A hollow arm carries a camera's roll motor at its lower end. It is milled as an open channel and twists too easily. This part closes it.

- Arm, from the motor's axis: 52 mm wide, ending 245 mm away, 28 mm deep, with a 4 mm floor and 6 mm side walls. The motor's end is a boss 100 mm in diameter with a 66 mm bore.
- M3 threads can be put anywhere along the walls, from 56 to 209 mm, and round the boss at a radius of 39 mm on the side away from the arm.
- Twist: 14.5 Nm about the arm's length when the carrier brakes.
- The motor's circuit board and the cables lie inside and need service access.
- A cloth cover slides over it, so nothing sharp or tall.
- Number needed: 10 a year.

The lid works as the fourth wall of a box, so its screws matter as much as its thickness. With 3 mm of sheet, the section's torsion constant rises from about 4,600 to 178,000 mm⁴, some 39 times.

At 14.5 Nm the shear flow is 14,500 / (2 × 46 × 27.5) = 5.7 N/mm. I set six pairs of screws over the straight part, 30.6 mm apart, so each holds 175 N by friction. An M3 screw tightened to 1.5 kN holds about 225 N. Half as many would slip.

Eleven more screws, every 20° round the boss, shut the motor's end. All holes are 3.2 mm, close to the thread.

The lid follows the arm's outline, with 20 mm fillets where arm and boss meet, so the cloth slides over it. It is flat, so laser-cut 5052 sheet does it, tumbled to round the edges.

CAD program (build123d, mm):

```python
"""Drop arm lid."""

import math
from collections import namedtuple
from build123d import *

PAN_Z = -250
ROLL_Z = -545
Motor = namedtuple("Motor", "od stator stack heads rotor cup")
BIG, SMALL = Motor(100, 85, 23, 6, 50, 45), Motor(84, 69, 18, 5, 43, 39)
NOSE = 11
RIM = 4
ARM = 52
ARM_WALL = 6
ARM_THROAT = 22
TAPER_START = 60
TILT_FLATS = 70
Knee = namedtuple("Knee", "width screws throat")  # the arm's end away from the motor; only its width is used here
PAN_KNEE = Knee(ARM, 37, ARM_THROAT)
ARM_LID = 3
LID_PITCH = 32
ARM_DEPTH = 28
ARM_OVER = 6
DOWN = (0, 0, -1)
HANGING = (Align.CENTER, Align.CENTER, Align.MAX)
DROP_REACH = PAN_Z - BIG.cup - NOSE - ROLL_Z


def facing(way, points):
    """Places on a face that looks this way."""
    return [Location(Plane(p, z_dir=way)) for p in points]


def circle(radius, angles, z, centre=(0, 0)):
    return [(centre[0] + radius * math.cos(math.radians(a)), centre[1] + radius * math.sin(math.radians(a)), z) for a in angles]


def lifted(places, by):
    return [p * Pos(0, 0, by) for p in places]


def hole(places, d, depth):
    with Locations(*places):
        Cylinder(d / 2, depth, align=HANGING, mode=Mode.SUBTRACT)


def block(xs, ys, zs, mode=Mode.ADD):
    with Locations((sum(xs) / 2, sum(ys) / 2, sum(zs) / 2)):
        Box(abs(xs[1] - xs[0]), abs(ys[1] - ys[0]), abs(zs[1] - zs[0]), mode=mode)


def both(size):
    return (-size / 2, size / 2)


def half_width(y, length, knee):
    """Half the arm's width at y from the motor's axis. It would taper to a narrower knee; this arm stays 52 mm wide."""
    return (ARM - (ARM - knee.width) * max(0, y - TAPER_START) / (length - TAPER_START)) / 2


def lid_rows(first, last, z, pitch, length, knee):
    steps = math.ceil((last - first) / pitch)
    ys = [first + (last - first) * k / steps for k in range(steps + 1)]
    return [(x, y, z) for y in ys for x in both(2 * half_width(y, length, knee) - ARM_WALL)]


def arm_lid_taps(motor, reach, knee):
    ring = circle(39, range(170, 380, 20), -ARM_DEPTH) if motor is BIG else circle(motor.od / 2 - RIM, (40, 140, 220, 270, 320), -ARM_DEPTH)
    return facing(DOWN, ring + lid_rows(motor.od / 2 + 6, reach - 30, -ARM_DEPTH, LID_PITCH, reach + ARM_OVER, knee))


def limb_corners(first, last, length, knee, inset=0):
    side = [(half_width(y, length, knee) - inset, y) for y in (first, TAPER_START, last)]
    return side + [(-x, y) for x, y in side[::-1]]


def arm_outline(m, reach, knee, z0, z1):
    length = reach + ARM_OVER
    with BuildSketch(Plane.XY.offset(z0), mode=Mode.PRIVATE) as outline:
        Circle(m.od / 2)
        Polygon(*limb_corners(0, length, length, knee), align=None)
        fillet([v for v in outline.vertices() if 1 < v.Y < m.od / 2], 20)
        fillet(outline.vertices().group_by(Axis.Y)[-1], 5)
    extrude(outline.sketch, z1 - z0)


def tilt_flats(zs):
    """Flattens the boss for the smaller motor's arm; this lid doesn't use it."""
    for s in (-1, 1):
        block((s * TILT_FLATS / 2, s * SMALL.od), both(SMALL.od), zs, Mode.SUBTRACT)


m = BIG
reach = DROP_REACH
knee = PAN_KNEE

with BuildPart() as part:
    arm_outline(m, reach, knee, 0, ARM_LID)
    if m is SMALL:
        tilt_flats((0, ARM_LID))
    hole(lifted(arm_lid_taps(m, reach, knee), -ARM_DEPTH), 3.2, ARM_LID)

result = part.part
```
